A stepped pedestal is made of a left and a right shell, and a coloured band must close the 10.2 mm gap between them. y runs to the back, z up from the bench; mm.

- Shells: front y = -140, top z = 47; step at y = -80, top z = 62; back y = 48. Outer edges have a radius of 4.
- Steel floor: z = 3 to 23, y = -136.3 to 44.3. M3 screws come up through it at y = -131, -74 and 39, and reach z = 28.
- A forearm stands on z = 62, over y = ±40.
- A circuit board lies across the gap from y = -55 to 45, underside at z = 31, parts up to 44.3. It slides in from the side, raised by 3, after the band is on the floor.
- No load but handling. 20 a year.

The band follows the pedestal's steps at a width of 10 mm, and stands 1.5 proud of the shells, with edges rounded by 5.5 to match their 4. Under the forearm it drops to z = 62, so that the forearm stands level.

The board decides the inside. Raised by 3 mm, its parts reach 47.3, so the rear opening goes up to z = 54 and leaves a beam 8 mm deep under the forearm. A second opening lightens the front step.

Three feet stand on the floor, one over each screw. The front one is part of the front wall, and the middle one is a leg 8 mm thick between the openings. The rear one can only be a low toe, as the board lies over it; it ends at 30.5, half a millimetre below. Each has a hole for a melted-in M3 insert.

It is laser-sintered in PA12 and dyed, which gives the band its colour without paint.

CAD program (build123d, mm):

```python
"""Pedestal rib."""

from build123d import *

PLAY = 0.2  # between printed faces that sit together
LEAD_IN = 0.3
INSERT_HOLE = {3: (4, 7), 4: (5, 10), 5: (6, 10)}  # heat-set inserts: diameter, depth
FOOT_H = 3
FLOOR_T = 20
FLOOR_TOP = FOOT_H + FLOOR_T
BASE_BACK = 48
BASE_EDGE = 4
BASE_WALL = 2.5
STEP_FRONT, STEP_TOP, BASE_FRONT, BASE_TOP = -140, 47, -80, 62
SPINE_HALF, RIB_PROUD, RIB_DEPTH = 5, 1.5, 8
RIB_SCREWS, RIB_LEG = (-131, -74, 39), 4  # y, and the legs' half length
STANDOFF_H = 8
BOARD_Z = FLOOR_TOP + STANDOFF_H
SPINE_DEPTH = 40
CUT = Mode.SUBTRACT
STANDING = (Align.CENTER, Align.CENTER, Align.MIN)
X = Vector(1, 0, 0)
Z = Vector(0, 0, 1)


def outline(plane, corners):
    """A sketch through corners (u, v), or (u, v, radius) where they are rounded."""
    turn = sum(a[0] * b[1] - a[1] * b[0] for a, b in zip(corners, [*corners[1:], corners[0]]))
    with BuildSketch(plane) as sketch:
        Polygon(*[c[:2] for c in corners][::1 if turn > 0 else -1], align=None)
        for u, v, radius in (c for c in corners if len(c) == 3):
            fillet(sketch.vertices().sort_by_distance((u, v, 0))[0], radius)
    return sketch.sketch


def side_view(corners, x0, x1, mode=Mode.ADD):
    """An outline in y and z, extruded from x0 to x1."""
    extrude(outline(Plane.YZ.offset(x0), corners), x1 - x0, dir=X, mode=mode)


def block(x0, x1, y0, y1, z0, z1, mode=Mode.ADD):
    with Locations(((x0 + x1) / 2, (y0 + y1) / 2, (z0 + z1) / 2)):
        Box(abs(x1 - x0), abs(y1 - y0), abs(z1 - z0), mode=mode)


def boss(d, at, way, length, mode=Mode.ADD):
    with Locations(Plane(at, z_dir=way)):
        Cylinder(d / 2, length, align=STANDING, mode=mode)


def bore(d, at, way, depth):
    boss(d, at, way, depth, CUT)


def seat(d, at, way, depth):
    """A bore with a lead-in at its mouth."""
    bore(d, at, way, depth)
    with Locations(Plane(at, z_dir=way)):
        Cone(d / 2 + LEAD_IN, d / 2, LEAD_IN, align=STANDING, mode=CUT)


def insert_hole(thread, at, way):
    d, depth = INSERT_HOLE[thread]
    seat(d, at, way, depth)


front, step, back = STEP_FRONT - RIB_PROUD, BASE_FRONT - RIB_PROUD, BASE_BACK + RIB_PROUD
low, high, edge = STEP_TOP + RIB_PROUD, BASE_TOP + RIB_PROUD, BASE_EDGE + RIB_PROUD
with BuildPart() as rib:
    side_view([(front, FOOT_H), (front, low, edge), (step, low), (step, high, edge), (back, high, edge), (back, FOOT_H)], -SPINE_HALF, SPINE_HALF)
    block(-SPINE_HALF, SPINE_HALF, -SPINE_DEPTH - PLAY, SPINE_DEPTH + PLAY, BASE_TOP, high, CUT)  # the forearm's place
    block(-SPINE_HALF, SPINE_HALF, STEP_FRONT + BASE_WALL, BASE_BACK - BASE_WALL, FOOT_H, FLOOR_TOP, CUT)  # the floor's place
    legs = ((RIB_SCREWS[0] + RIB_LEG, RIB_SCREWS[1] - RIB_LEG, low), (RIB_SCREWS[1] + RIB_LEG, BASE_BACK - BASE_WALL, BASE_TOP))
    for y0, y1, top in legs:
        side_view([(y0, FOOT_H), (y0, top - RIB_DEPTH, 5), (y1, top - RIB_DEPTH, 5), (y1, FOOT_H)], -SPINE_HALF, SPINE_HALF, CUT)
    block(-SPINE_HALF, SPINE_HALF, RIB_SCREWS[2] - RIB_LEG, BASE_BACK, FLOOR_TOP, BOARD_Z - 0.5)  # toe under the board
    for y in RIB_SCREWS:
        insert_hole(3, (0, y, FLOOR_TOP), Z)

result = rib.part
```
